Design the fixed cover round the winch of a laboratory lift, over which a housing slides up and down. With x to the right, y forward from the unit's back and z up from the bench, it stands at z = 25 on a base with clear holes for M5 screws at (-36, 10.5), (67, 10.5), (-36, 99) and (26, 99), and it encloses a winch that reaches x = 74.5. The housing's opening has corners at (-73.5, 3), (80.5, 3), (80.5, 85), (57, 106.5), (-43, 106.5) and (-73.5, 79); its lower edge rises to z = 166, its ball bushes sink to z = 198, and a depth stop 24 mm wide, centred at x = 33 and reaching back to y = 95, lands on the front rim with 250 N, on each of 4,000 units a year.

The same outline is needed over the whole height, so this is an extrusion in 6063-T6, sawn to 161 mm, tapped and powder coated. Four round screw ports run along the inside of the walls. Tapped M5 for 15 mm from below, they hold the column without brackets.

The outline follows the housing's opening, bevelled front corners included, at a distance of about 2.5 mm. On the right only 6 mm lie between winch and opening. A 2.5 mm wall leaves 1 mm to the winch and 2.5 mm to the moving housing.

The top stands at z = 186. That is 20 mm inside the raised housing, so no gap opens onto the winch, and 12 mm below the bushes when the lift is down.

The depth stop bears on at least 24 x 2.5 = 60 mm² of front rim: 250 / 60 = 4.2 MPa, too little to dent it.

The model, in OpenSCAD:

```openscad
// Column. Its foot end is at z = 0 here, which is 25 above the bench; x and y are the unit's.

$fn = 96;

PITCH = 0.8;  // ISO metric coarse, M5
FOOT_TOP = 25;
COLUMN_TOP = 186;
COLUMN_WALL = 2.5;
COLUMN_LEFT = -71;
COLUMN_RIGHT = 78;
COLUMN_BACK = 5.5;
COLUMN_FRONT = 104;
COLUMN_PLAN = [
    [COLUMN_LEFT, COLUMN_BACK],
    [COLUMN_RIGHT, COLUMN_BACK],
    [COLUMN_RIGHT, 84],
    [56, COLUMN_FRONT],
    [-42, COLUMN_FRONT],
    [COLUMN_LEFT, 78]
];
COLUMN_PORTS = [[-36, 10.5], [67, 10.5], [-36, 99], [26, 99]];
PORT_RADIUS = 4.7;
TAP = 5;
TAP_DEPTH = 15;
eps = 0.01;

// A polygon, set in by inset, with rounded corners.
module outline(points, radius, inset = 0) {
    offset(r = radius)
        offset(delta = -inset - radius)
            polygon(points);
}

module column_section() {
    difference() {
        union() {
            difference() {
                outline(COLUMN_PLAN, 4);
                outline(COLUMN_PLAN, 1.5, COLUMN_WALL);
            }
            for (p = COLUMN_PORTS)
                translate(p) circle(r = PORT_RADIUS);
        }
        for (p = COLUMN_PORTS)
            translate(p) circle(d = TAP - PITCH);
    }
}

module column() {
    difference() {
        linear_extrude(height = COLUMN_TOP - FOOT_TOP)
            column_section();
        // Threads in the foot end of the ports
        for (p = COLUMN_PORTS)
            translate([p[0], p[1], -eps])
                cylinder(d = TAP, h = TAP_DEPTH + eps);
    }
}

column();
```
